- Cools a drone's speed controller in the air that flows through an open bay. Flight is along y.
- Heat: 9 W in hover, 15 W at the rating, arriving through two soft pads under this part. They are centred at x ±15.25 and reach to x ±20.5, y ±24.
- Datum: the board's centre; z from the top of the board's rubber mounts.
- Four M3 screws pass at x ±15.25, y ±15.25. The part rests on the mounts there, and 6 mm spacers stand on it to carry another board.
- That board's underside is at z 10.2.
- Cables and sockets begin at x ±22, at y -25 and just beyond y +24.
- Every gram costs flight time.
- 2,000 a year, used outdoors.

Air moves along y, so straight fins along y serve best, and a constant section can be sawn from an aluminium extrusion. 6063 extrudes well into thin fins. The piece is then drilled and anodised.

The base is 41 x 48 mm, which covers both pads and stays 1 mm clear of the nearest socket. It is 1.5 mm thick, enough to spread heat sideways from the pads at small mass.

Nine fins, 1.2 mm thick and 4 mm high, reach z 5.5 and leave 4.7 mm of air below the upper board. Seven stand in the middle with 2.2 mm between them, and one at each edge. The two lanes left open are 8.5 mm wide and take the 6 mm spacers, so no fin has to be milled away.

Four 3.4 mm holes pass the screws. With it I expect the speed controller to rise about 2.5 K/W in flight, still to be measured.

CAD program (build123d, mm):

```python
"""Heat sink."""

from build123d import *

STACK_PITCH = 30.5
SINK_W, SINK_L, SINK_T, SINK_HOLE, SINK_FIN_T, SINK_FIN_H = 41, 48, 1.5, 3.4, 1.2, 4
SINK_FINS = [*[3.4 * k for k in range(-3, 4)], *[side * (SINK_W - SINK_FIN_T) / 2 for side in (1, -1)]]


def four(x, y):
    return [(x, y), (-x, y), (-x, -y), (x, -y)]


def square(pitch, y=0):
    return [(a, b + y) for a, b in four(pitch / 2, pitch / 2)]


def profile(corners, plane=Plane.XY):
    """A polygon with a radius at each corner."""
    with BuildSketch() as sketch:
        Polygon(*[c[:2] for c in corners], align=None)
        for x, y, *radius in corners:
            if radius and radius[0]:
                fillet(sketch.vertices().sort_by_distance((x, y, 0))[0], radius[0])
    return plane * sketch.sketch


def sink_section():
    """Across the fins, which run the way of flight: x and z of each corner."""
    tops = [corner for x in sorted(SINK_FINS) for corner in ((x - SINK_FIN_T / 2, SINK_T), (x - SINK_FIN_T / 2, SINK_T + SINK_FIN_H), (x + SINK_FIN_T / 2, SINK_T + SINK_FIN_H), (x + SINK_FIN_T / 2, SINK_T))]
    return [(SINK_W / 2, 0), (-SINK_W / 2, 0), *tops[1:-1]]


with BuildPart() as sink:
    extrude(profile(sink_section(), Plane.XZ), SINK_L / 2, both=True)
    with Locations(*square(STACK_PITCH)):
        Hole(SINK_HOLE / 2)

result = sink.part
```
